Round the lens of a toy drone's camera a small ring hides the gap between module and housing and keeps stray light out. Measured inward from the housing's flat front, it sits in a round seat 17.3 mm wide and 1 mm deep, whose floor is 0.9 mm thick and has an 11.1 mm hole; the lens barrel, 7 mm across, ends 2.1 mm behind the front on the same axis, and a lens holder begins at 5.7 mm. It should look like a large camera lens, may stand 0.5 mm proud, and must not cut into a view of 40 degrees to either side of the axis; 100,000 a year are fitted by hand.

This is a turned shape, but the number and the dished face suit injection moulding, in ABS.

A 17 mm disc fills the seat, and an 11 mm sleeve behind it passes through the hole with 0.05 mm a side for glue. The sleeve ends 3.5 mm behind the front, clear of the lens holder, and its chamfered end finds the hole by itself.

Inside, the sleeve is about 8.5 mm wide, so it surrounds the 7 mm barrel without touching and shuts off side light. In front of the barrel the ring closes to a 5 mm pupil, whose front edge is 1.2 mm ahead of the barrel. A 2.4 mm pupil would leave 45 degrees free to either side, seen from the barrel's centre. But a lens looks out through an opening and not a point: at 40 degrees that edge would clear only the middle 0.4 mm, so an opening of 1 mm, as is usual, would be shaded by 0.3 mm and the picture would darken at its edge. The 5 mm pupil clears such an opening even 1 mm behind the barrel's end, where the view needs 0.5 + 2.2 x tan 40 = 2.35 mm from the axis and has 2.5 mm, and the ring still covers the outer 1 mm of the barrel's rim. The face is dished 8.4 mm wide round the pupil, with a crest 0.3 mm proud, and so looks like a larger lens.

The model, in CadQuery:

```python
"""Bezel. The ring round the lens, dished toward the pupil; z = 0 is the housing's flat front, and the sleeve points inward, toward +z."""

import cadquery as cq

BEZEL_D = 17
BEZEL_RIM = 1
BEZEL_SLEEVE = 11
LENS_DISH = 8.4
PUPIL = 5  # clears a lens opening of 1 mm at 40 degrees

bezel = (
    cq.Workplane("XZ")
    .polyline([
        (PUPIL / 2, 0.9),
        (LENS_DISH / 2 - 0.4, 0.3),
        (LENS_DISH / 2, -0.3),
        (BEZEL_D / 2 - 0.3, -0.1),
        (BEZEL_D / 2, 0.2),
        (BEZEL_D / 2, BEZEL_RIM),
        (BEZEL_SLEEVE / 2, BEZEL_RIM),
        (BEZEL_SLEEVE / 2, 3.2),
        (BEZEL_SLEEVE / 2 - 0.3, 3.5),
        (BEZEL_SLEEVE / 2 - 1.2, 3.5),
        (BEZEL_SLEEVE / 2 - 1.25, 1.3),
        (PUPIL / 2, 1.9),
    ])
    .close()
    .revolve(360, (0, 0, 0), (0, 1, 0))
)

result = bezel
```
